Three conduits enter the connection box of a painting robot, one above another. Each needs a closure that holds its gland and can be taken off together with the cable.

- Box: three 56 mm ports in a flat side, 74 mm apart in height. The side is 132 mm wide, with the ports at mid-width.
- Around each port are four M5 threads, ±47 mm across and ±24 mm in height from its centre.
- Gland: M40 × 1.5 thread, 22 mm long, with a face seal 54 mm across. Its lock nut is 6 mm thick and 46 mm across flats.
- A flat rubber seal lies between closure and box. The box holds air at up to 0.15 bar.
- Overspray and thinner reach the outside.
- With three in each robot, 600 are needed a year.

A flat plate does the whole job, so it is laser-cut from 5052-H32 aluminium with no tooling. Tumbling breaks the edges, and paint protects the outside.

The plate is 120 × 72 mm. At a 74 mm pitch that leaves 2 mm between neighbours, so any one comes off alone. It also covers the rubber well beyond the 56 mm port.

The gland passes through a plain 40.5 mm hole and is clamped by its lock nut. A tapped hole would have only about three turns in this thickness. Plate and nut together use 11 mm of the 22 mm thread. The nut measures 53 mm over its corners, so it passes through the port with the cable.

The plate is 5 mm thick, to stay flat between screws 94 mm apart and to carry the conduit. Air pressure adds little: 0.015 MPa over the port is 37 N.

CAD program (CadQuery, mm):

```python
"""Gland plate."""

import cadquery as cq

CLEAR = {3: 3.4, 4: 4.5, 5: 5.5, 6: 6.6, 8: 9, 10: 11, 12: 13.5, 16: 17.5}


def grid(a, b, x=0, y=0):
    return [(x - a, y - b), (x + a, y - b), (x + a, y + b), (x - a, y + b)]


GLAND_PLATE, GLAND_BOLTS, GLAND_THICK, GLAND_THREAD = (60, 36, 5), grid(47, 24), 5, 40

a, b, r = GLAND_PLATE  # half sides and corner radius

plate = (
    cq.Workplane("XY")
    .box(2 * a, 2 * b, GLAND_THICK, centered=(True, True, False))
    .edges("|Z")
    .fillet(r)
    .faces(">Z")
    .workplane(origin=(0, 0, GLAND_THICK))
    .hole(GLAND_THREAD + 0.5)
    .pushPoints(GLAND_BOLTS)
    .hole(CLEAR[5])
)

result = plate
```
